Housing round the laser optics of a deposition head; it also takes the pull of three hoses. Datum: the optics' axis, with z 0 at the housing's lower end.

- Optics: 70 mm across up to z 74, 56 up to z 214, then 32 up to z 299. Tubes of 6 mm run up beside them, centred 39 mm from the axis.
- Back: a flat carrier plate whose front face is 45 mm behind the axis. M5 screws come through it at 16 mm each side, at z 22 and 182, and reach 8 mm past its face.
- Two hose glands, M36 x 1.5 with 9 mm of thread, enter from behind at z 230 and 275. Each may be pulled with 300 N.
- A flat lid closes the top, with two M4 screws, and holds the third hose.
- Powder dust and heat from below.
- 1,500 a year.

The section is the same from end to end, so I extrude it and saw it to 310 mm, 11 mm past the top of the optics. A hexagon 90 mm across flats gives a flat back for the carrier and corners for the tubes.

Three walls' worth of duties fall on the back, so only that one is thick. At 8 mm it holds the full reach of the M5 screws, gives the M36 glands more than five turns of thread, and has room for the lid's M4 threads in its end. The other five walls only keep dust off from the sides and are 2.5 mm. An extrusion gives both thicknesses at no extra work; folded sheet would need a welded-in block.

Inside, the optics clear the back by 2 mm. They clear the thin walls by 7.5 mm, and an extrusion has no floor, so powder dust from below would get in there. I close that end with closed-cell silicone foam, which stands 200 °C. Once the housing is screwed to its carrier, the foam is packed in from below, 20 mm deep, all round the optics and tubes. Cut a third wider than the gap, it holds by its own squeeze. 6063-T6 extrudes well. After sawing it needs drilling, tapping, deburred ends and paint.

The model, in CadQuery:

```python
"""Shroud. z runs up the optics' axis and the back faces -x. The lower end, z 0 in the brief, lies at z 98 here."""

import math
import cadquery as cq


def polar(r, angle, centre=(0, 0)):
    return centre[0] + r * math.cos(math.radians(angle)), centre[1] + r * math.sin(math.radians(angle))


def circle_of(pcd, count, start=0, centre=(0, 0)):
    return [polar(pcd / 2, start + 360 * k / count, centre) for k in range(count)]


def corners(u, v, centre=(0, 0)):
    return [(centre[0] + a * u, centre[1] + b * v) for a, b in ((1, 1), (-1, 1), (-1, -1), (1, -1))]


PITCH = {3: 0.5, 4: 0.7, 5: 0.8, 6: 1, 8: 1.25, 10: 1.5, 12: 1.75, 16: 2}
SHROUD_FLAT, SHROUD_Z, SHROUD_WALL, SHROUD_BACK = 45, (98, 408), 2.5, 8
SHROUD_SCREWS, SHROUD_CAP_SCREWS = corners(16, 80, (0, 200)), [(-41, 14), (-41, -14)]
HOSE_GLAND = 36
HOSE_PORTS = (373, 328)


def tap_drill(d):
    return round(d - PITCH[d] + 0.01, 1)


def tapped_hole(d, depth, point=140):
    """A blind tapped hole down from the origin, with the drill's run-out and point below the thread."""
    r, drill_r = d / 2, tap_drill(d) / 2
    drill_depth = depth + 3 * PITCH[d]
    tip = drill_depth + drill_r / math.tan(math.radians(point / 2))
    return (
        cq.Workplane("XZ")
        .polyline([(0, 0.01), (r, 0.01), (r, -depth), (drill_r, -depth), (drill_r, -drill_depth), (0, -tip)])
        .close()
        .revolve(360, (0, 0), (0, 1))
    )


def hexagon(flat):
    return circle_of(2 * flat / math.cos(math.radians(30)), 6, 30)


def shroud_section():
    room = hexagon(SHROUD_FLAT - SHROUD_WALL)
    back = SHROUD_BACK - SHROUD_FLAT
    return hexagon(SHROUD_FLAT), [(max(x, back), y + math.copysign(max(back - x, 0) * math.tan(math.radians(30)), y)) for x, y in room]


outside, room = shroud_section()
shroud = (
    cq.Workplane("XY", origin=(0, 0, SHROUD_Z[0]))
    .polyline(outside).close()
    .polyline(room).close()
    .extrude(SHROUD_Z[1] - SHROUD_Z[0])  # at assembly, silicone foam 20 deep closes the lower end round the optics and tubes
)

# shroud screws and hose ports, through the back
back_face = cq.Workplane("YZ", origin=(-SHROUD_FLAT, 0, 0))
shroud = shroud.cut(back_face.pushPoints(SHROUD_SCREWS).circle(5 / 2).extrude(SHROUD_BACK))
shroud = shroud.cut(back_face.pushPoints([(0, z) for z in HOSE_PORTS]).circle(HOSE_GLAND / 2).extrude(SHROUD_BACK))

# shroud cap
for x, y in SHROUD_CAP_SCREWS:
    shroud = shroud.cut(tapped_hole(4, 10).translate((x, y, SHROUD_Z[1])))

result = shroud
```
